A centre-jointed site machine is steered by one hydraulic cylinder. This part anchors the cylinder's base eye to the rear frame. Two are used, one above and one below the eye.

From the pin's axis:
- The frame offers the flat vertical face of a steel box tube, 100 mm high with a 6 mm wall, 55 mm behind the pin.
- The pin is 25 mm, vertical. The eye is 30 mm wide and 50 mm across; the two parts' inner faces stand 31 mm apart.
- The cylinder's 60 mm barrel begins 42 mm in front of the pin, and swings 12° to one side and 9° to the other.
- The cylinder pushes towards the tube with 35 kN and pulls with 23 kN at peak, shared by the pair.
- Wet concrete, grit and daily washing.
- 240 pieces a year.

The force lies almost in the plate's own plane, so a flat piece is enough: laser-cut S355, 9.53 mm thick, welded to the tube and painted.

In push each piece takes 17.7 kN, which bears on the hole at 17,700/(25 × 9.53) = 74 MPa. In pull, the section beside the hole is 42 mm wide and carries 11.5 kN at 29 MPa.

The outline widens from 52 mm at the nose to 96 mm at the tube. That gives a long weld against the side force when the cylinder swings. The nose ends 30 mm in front of the pin with 22 mm corners, so it stays clear of the barrel at both ends of the swing. The hole is 25.3 mm, cut by the laser without reaming; the play only delays the steering slightly.

The model, in build123d:

```python
"""Steering lug."""

import math
from build123d import *

T10 = 9.53
PIN_PLAY = 0.3  # a pin in a laser-cut hole
CROSS_X = 540
STEER_BASE = (485, -193)
STEER_PIN = 25
CUT = Mode.SUBTRACT


def contour(points, mode=Mode.ADD):
    """A closed outline in the current sketch; a third number rounds that corner."""
    face = Face(Wire.make_polygon([p[:2] for p in points]))
    for x, y, radius in (p for p in points if len(p) > 2):
        face = face.fillet_2d(radius, [min(face.vertices(), key=lambda v: math.hypot(v.X - x, v.Y - y))])
    add(face if face.normal_at().Z > 0 else -face, mode=mode)


reach = CROSS_X - STEER_BASE[0]
with BuildPart() as lug:
    with BuildSketch():
        contour([(reach, -48), (reach, 48), (-30, 26, 22), (-30, -26, 22)])
        Circle((STEER_PIN + PIN_PLAY) / 2, mode=CUT)
    extrude(amount=T10 / 2, both=True)

result = lug.part
```
